A robot's neck turns in two ball bearings, 35 × 47 × 7 mm, and this piece holds them upright on a sheet-metal tower. Heights count from the tower's upper face, on the neck's axis. The outer rings occupy 2 to 9 mm and 42 to 49 mm, with a loose spacer between them, and their faces bear only outside 43.5 mm diameter. The tower is 2 mm thick with a 46.3 mm centring hole. M3 screws come up through it on a 54 mm circle: two at 0° and 180° hold this piece, and two at ±82° hold stop posts that take 70 N sideways. A cap closes the top with three M3 screws on a 59 mm circle, at 60°, 180° and 300°. A turning ring 41 mm across reaches 0.5 mm above the tower's face. The neck brings a tilting moment of 9.5 N m. Build 20 a year.

With the bearings 40 mm apart, 9.5 N m becomes about 240 N on each, which is light. What matters is that both seats line up. I turn the piece from 6061-T6 bar and bore one straight 47 mm seat through both bearing places in the same chucking as the outside.

A lip 2 mm high with a 43 mm bore carries the lower outer ring. It also leaves 1 mm all round for the turning ring. The body ends at 49 mm, level with the upper bearing, so the flat cap holds the stack of rings and spacer in.

Screws need metal only at the ends. There the outside is 65 mm for 13 mm of height, enough for M3 holes drilled 10 mm deep. Between these flanges it drops to 52 mm, leaving a 2.5 mm wall and saving weight.

A 46 mm spigot centres the foot in the tower. At 1.8 mm long it stays inside the 2 mm sheet.

CAD program (CadQuery, mm):

```python
"""Bearing housing."""

import math
import cadquery as cq

BEARING_D = 47
BEARING_W = 7
BEARING_SPAN = 40
HOUSING_D, HOUSING_WAIST, HOUSING_FLANGE, HOUSING_LIP, LIP_BORE = 65, 52, 13, 2, 43
HOUSING_H = HOUSING_LIP + BEARING_SPAN + BEARING_W
SPIGOT_D = 46
SPIGOT_H = 1.8
HOUSING_PCD = 54
HOUSING_THREAD = (3, 0.5, 7.5, 10)
HOUSING_ANGLES, STOP_ANGLES, CAP_ANGLES = (0, 180), (82, -82), (60, 180, 300)
CAP_PCD = 59
CHAMFER = 0.5


def polar(diameter, angles):
    return [(diameter / 2 * math.cos(math.radians(a)), diameter / 2 * math.sin(math.radians(a))) for a in angles]


def turned(*corners):
    """Turned piece from (radius, height) corners."""
    return cq.Workplane("XZ").polyline(corners).close().revolve(360, (0, 0, 0), (0, 1, 0))


def tap_body(d, pitch, depth, drilled):
    """Body of a blind tapped hole that runs down from the origin."""
    core = (d - pitch) / 2
    return turned((0, 0), (d / 2, 0), (d / 2, -depth), (core, -depth), (core, -drilled), (0, -drilled - 0.6 * core))


c, out, waist, seat, lip, spigot = CHAMFER, HOUSING_D / 2, HOUSING_WAIST / 2, BEARING_D / 2, LIP_BORE / 2, SPIGOT_D / 2
housing = turned((lip, -SPIGOT_H), (spigot - c, -SPIGOT_H), (spigot, c - SPIGOT_H), (spigot, 0), (out - c, 0), (out, c), (out, HOUSING_FLANGE),
                 (waist, HOUSING_FLANGE), (waist, HOUSING_H - HOUSING_FLANGE), (out, HOUSING_H - HOUSING_FLANGE), (out, HOUSING_H - c),
                 (out - c, HOUSING_H), (seat + c, HOUSING_H), (seat, HOUSING_H - c), (seat, HOUSING_LIP), (lip, HOUSING_LIP))

cap_hole = tap_body(*HOUSING_THREAD)
base_hole = cap_hole.rotate((0, 0, 0), (1, 0, 0), 180)
for x, y in polar(HOUSING_PCD, HOUSING_ANGLES + STOP_ANGLES):
    housing = housing.cut(base_hole.translate((x, y, 0)))
for x, y in polar(CAP_PCD, CAP_ANGLES):
    housing = housing.cut(cap_hole.translate((x, y, HOUSING_H)))

result = housing
```
